- One of two identical side walls, 50 mm apart, between a robot's forearm and its pitching wrist.
- Datum: the pitch axis; x toward the gripper, y up, in mm.
- Shaft bearing at the axis: 37 mm outside, with its flange on the inner side.
- Worm housing between the walls, x −45.5 to 45, y 22 to 72: M4 screws at (±26, 65.4) and (36, 28.6); 4 mm dowels at (−14, 65.4) and (38, 65.4).
- Forearm socket, x −172 to −112, y ±25: M5 bolts at (−160, 0) and (−130, 0); 4 mm dowels at (−165, −18.5) and (−119, −18.5).
- Grease hole for the worm wheel at (−28, 24), under a 2.4 mm cover.
- M3-size screws for sensor, guard and bracket at (−37.5, 0), (−42.5, 16), (−158, 16) and (−122, 16).
- A link swings past 8 mm outside the inner face.
- Loads per pair: 50 N m bending at x = −112; 2.1 kN along the worm.
- Sand. Two a year.

The swinging link sets the thickness. Of its 8 mm, the grease cover takes 2.4, so a 5 mm wall leaves 0.6 mm of running room. Strength is no problem: each wall carries 25 N m on a section 52 mm high, which is 11 MPa.

The wall is cut by laser from 6061-T6. The bearing seat and all four dowel holes are then made in one set-up, since they fix the worm's distance from the shaft and keep the forearm in line. The dowels slide in 4.02 mm holes here and are pressed into the blocks, so the wall can be taken off again. Tumbling and powder coat follow, with the bearing seat, the dowel holes and the M3 threads plugged, since a coat of some 0.08 mm would close them to their mates. On the wall's two faces the coat takes 0.16 mm of the running room, which leaves 0.44 mm.

The shape follows its neighbours: a 52 mm strip along the forearm, and a taller part up to y = 72 beside the worm housing. All holes go right through, so the same plate fits either side. A 6.6 mm hole admits the grease, with M3 threads above and below it for the cover.

The part in build123d (millimetres):

```python
"""Wrist plate."""

import math
from functools import cache
from build123d import *

THIN_SEAT = 36.99
END_DOWEL_FREE = 4.02
BOX = 50
ADAPTER_PCD = 52
CORNER = ADAPTER_PCD / 2 * math.sqrt(0.5)
READ_R = 37.5
MODULE = 2
WHEEL_TEETH = 34
WORM_PD = 26
WORM_AT = (MODULE * WHEEL_TEETH + WORM_PD) / 2
WORM_SCREWS = [(-26, WORM_AT + CORNER), (26, WORM_AT + CORNER), (36, WORM_AT - CORNER)]
WORM_DOWELS = [(-14, WORM_AT + CORNER), (38, WORM_AT + CORNER)]
CHEEK_T = 5
GUARD_SCREW = (-42.5, 16)
SOCKET_FROM = -172
SOCKET_TO = -112
SOCKET_BOLTS = (-160, -130)
SOCKET_DOWELS = [(-165, -18.5), (-119, -18.5)]
GREASE_PORT = (-28, 24)
GREASE_SCREWS = [(GREASE_PORT[0], GREASE_PORT[1] + z) for z in (-8, 8)]
BRACKET_SCREWS = [(-158, 16), (-122, 16)]
CLEAR = {3: 3.4, 4: 4.5, 5: 5.5, 6: 6.6, 8: 9, 10: 11}
CUT = Mode.SUBTRACT


def outline(corners):
    """A face through corners (x, y), each rounded if it has a radius as its third number."""
    if sum(a[0] * b[1] - b[0] * a[1] for a, b in zip(corners, corners[1:] + corners[:1])) < 0:
        corners = corners[::-1]
    points, turns, edges = [Vector(c[0], c[1]) for c in corners], [], []
    for k, (corner, p) in enumerate(zip(corners, points)):
        a, b = (points[k - 1] - p).normalized(), (points[(k + 1) % len(points)] - p).normalized()
        r, half = corner[2] if len(corner) > 2 else 0, math.radians(a.get_angle(b)) / 2
        turns.append((p + a * (r / math.tan(half)), p + (a + b).normalized() * (r / math.sin(half) - r), p + b * (r / math.tan(half))) if r else (p,))
    for turn, after in zip(turns, turns[1:] + turns[:1]):
        if len(turn) == 3:
            edges.append(Edge.make_three_point_arc(*turn))
        if (after[0] - turn[-1]).length > 1e-6:
            edges.append(Edge.make_line(turn[-1], after[0]))
    return Face(Wire(edges))


def disc(d, at=(0, 0)):
    return Face(Wire.make_circle(d / 2, Plane((at[0], at[1], 0))))


def discs(d, points):
    return [disc(d, p) for p in points]


def pad(faces, z0, z1, plane=Plane.XY, mode=Mode.ADD):
    """Extrudes a sketch from z0 to z1 above its plane."""
    faces = faces if isinstance(faces, list) else [faces]
    level = plane.offset(min(z0, z1))
    extrude([level * f for f in faces], amount=abs(z1 - z0), dir=plane.z_dir, mode=mode)


def pocket(faces, z0, z1, plane=Plane.XY):
    pad(faces, z0, z1, plane, CUT)


def holes(d, points, z0, z1, plane=Plane.XY):
    pocket(discs(d, points), z0, z1, plane)


@cache
def make_wrist_plate():
    top = WORM_AT + BOX / 2
    with BuildPart() as part:
        pad(outline([(SOCKET_FROM, -26, 2), (26, -26, 24), (26, 6, 8), (45, 22, 4), (45, top, 6), (SOCKET_TO, top, 3), (SOCKET_TO, 26, 3), (SOCKET_FROM, 26, 2)]), 0, CHEEK_T)
        holes(THIN_SEAT, [(0, 0)], 0, CHEEK_T)
        holes(CLEAR[4], WORM_SCREWS, 0, CHEEK_T)
        holes(CLEAR[5], [(x, 0) for x in SOCKET_BOLTS], 0, CHEEK_T)
        holes(END_DOWEL_FREE, WORM_DOWELS + SOCKET_DOWELS, 0, CHEEK_T)
        holes(3, BRACKET_SCREWS + GREASE_SCREWS + [(-READ_R, 0)], 0, CHEEK_T)
        holes(CLEAR[3], [GUARD_SCREW], 0, CHEEK_T)
        holes(CLEAR[6], [GREASE_PORT], 0, CHEEK_T)
    return part.part


result = make_wrist_plate()
```
